- Holds one motor of a 250 mm racing quadcopter out from the body. Every frame has four, and shops want a single spare that fits any corner: 12,000 a year.
- Datum: motor axis; x points outwards along the arm.
- Motor: either M3 screws on a 16 x 19 mm cross or M2 on a 12 x 16 cross; its shaft end pokes through the seat. It weighs 30 g and pulls 4.5 N upwards.
- Root: two M3 screws at x = -80.5, y = ±8.25 clamp the arm between a flat circuit board below and round posts above. The board is free to bear on as far as x = -98.
- Beside the root an upright panel ends at x = -84.4, y = 8.6. From there its outer face runs inboard at 67.5° to the arm's axis. The arm must stop that end from moving outwards. At half the corners the panel is on the other side.
- Crashes are normal. The board below is live.

Lying on a live board, the arm should insulate, and it should be stiff. That points to glass-epoxy, FR4, 3.2 mm thick, drilled and routed. At 4.5 N the motor rises about 0.7 mm. The bolt line breaks first, at 400 MPa x 27 mm³ / 80.5 mm, or about 135 N.

The outline is the same about its axis, so the arm can be turned over and used at any corner. It is 27 mm wide at the motor, about 18 at the neck and 22 at the root. A shoulder on each side of the root lies 0.05 mm outside the panel's face.

A tapered heel runs on 15 mm past the bolts. It gives the thrust a lever to bear on the board, with 24 N at its tip.

Four 3.2 mm slots take both M3 spacings, and two crossed 2.2 mm slots take the M2 ones. Four slits and three small holes pierce the shank. Only 1.3 mm of laminate is left beside each bolt hole; that is the price of the 22 mm root.

CAD program (build123d, mm):

```python
"""Arm."""

from math import atan2, cos, degrees, dist, radians, sin
from build123d import *

ARM_T, PANEL_T = 3.2, 1.6
PLAY = 0.05
M3_HOLE = 3.2
DIAGONAL, DIAGONAL_ANGLE = 250, 53
ARM_ANGLE, ARM_REACH, BOLT_PITCH = 67.5, 80.5, 16.5
MOTOR_X, MOTOR_Y = DIAGONAL / 2 * cos(radians(DIAGONAL_ANGLE)), DIAGONAL / 2 * sin(radians(DIAGONAL_ANGLE))
SIDES = (1, -1)
ARM_EDGE = [(16.2, 0, 20), (15.8, 4.4, 0.8), (15, 5.2, 1.1), (13.9, 9.6, 1.5), (-2.4, 13.8, 4), (-12.3, 8.8, 12)]
ARM_SHOULDER = [(32, 0.5), (35.7, 0.6)]  # (x in the frame, radius): it shuts the side panel's end in against the board's edge
ARM_HEEL, ARM_HEEL_W, ARM_HEEL_R = 15, 10, 3  # beyond the bolts: the lever by which thrust and knocks bear on the board
ARM_SLITS = [[(-43.2, 4.6), (-25.3, 6.4), (-17.6, 3.6)], [(-71, 3.5), (-68.3, 5.1), (-58.5, 5.1), (-55.2, 4.7)]]
ARM_SLIT_W = 1.2
ARM_HOLES, ARM_HOLE_D = (-25.3, -35.8, -64), 2.5
SHAFT_HOLE_D = 7
M3_SLOT_W, M3_SLOT_FROM, M3_SLOT_TO, M3_SLOT_ANGLE = 3.2, 7.3, 9.6, 17  # 2204 motor: M3 on a 16 x 19 cross
M2_SLOT_W, M2_SLOT_TO, M2_SLOT_ANGLE = 2.2, 8.1, 45  # 1806 motor: M2 on a 12 x 16 cross
PANEL_Y = 23.5  # inner face


def flipped(points, sx=1, sy=1):
    return [(sx * x, sy * y, *rest) for x, y, *rest in points]


def whole(half, sx=1, sy=-1):
    """Half an outline and its mirror image; corners on the mirror line count once."""
    return half + [c for c in flipped(half[::-1], sx, sy) if c not in half]


def profile(corners):
    """A polygon with each corner (x, y, radius) rounded."""
    turn = sum(a[0] * b[1] - b[0] * a[1] for a, b in zip(corners, corners[1:] + corners[:1]))
    with BuildSketch() as shape:
        Polygon(*[c[:2] for c in corners[:: 1 if turn > 0 else -1]], align=None)
        for x, y, radius in corners:
            if radius:
                fillet(shape.vertices().sort_by_distance((x, y, 0))[0], radius)
    return shape.sketch


def slit(path, width):
    """A round-ended slot along a line of points."""
    with BuildSketch() as shape:
        for a, b in zip(path, path[1:]):
            with Locations(((a[0] + b[0]) / 2, (a[1] + b[1]) / 2)):
                SlotCenterToCenter(dist(a, b), width, rotation=degrees(atan2(b[1] - a[1], b[0] - a[0])))
    return shape.sketch


def on_arm(x, y):
    """A point of the frame, from the front left motor seat: along that arm and across it."""
    point = Vector(x - MOTOR_X, y - MOTOR_Y).rotate(Axis.Z, -ARM_ANGLE)
    return point.X, point.Y


shoulder = [(*on_arm(x, PANEL_Y + PANEL_T + PLAY), radius) for x, radius in ARM_SHOULDER]
edge = [*ARM_EDGE, *shoulder, (-ARM_REACH - ARM_HEEL, ARM_HEEL_W / 2, ARM_HEEL_R)]
with BuildPart() as arm:
    extrude(profile(whole(edge)), ARM_T)
    with BuildSketch():  # motor seat
        Circle(SHAFT_HOLE_D / 2)
        for angle in (M2_SLOT_ANGLE, -M2_SLOT_ANGLE):
            SlotCenterToCenter(2 * M2_SLOT_TO, M2_SLOT_W, rotation=angle)
        with PolarLocations((M3_SLOT_FROM + M3_SLOT_TO) / 2, 4, M3_SLOT_ANGLE):
            SlotCenterToCenter(M3_SLOT_TO - M3_SLOT_FROM, M3_SLOT_W)
    extrude(amount=ARM_T, mode=Mode.SUBTRACT)
    for path in ARM_SLITS:
        for side in SIDES:
            extrude(slit(flipped(path, sy=side), ARM_SLIT_W), ARM_T, mode=Mode.SUBTRACT)
    with Locations(*[(x, 0) for x in ARM_HOLES]):
        Hole(ARM_HOLE_D / 2)
    with Locations(*[(-ARM_REACH, side * BOLT_PITCH / 2) for side in SIDES]):
        Hole(M3_HOLE / 2)

result = arm.part
```
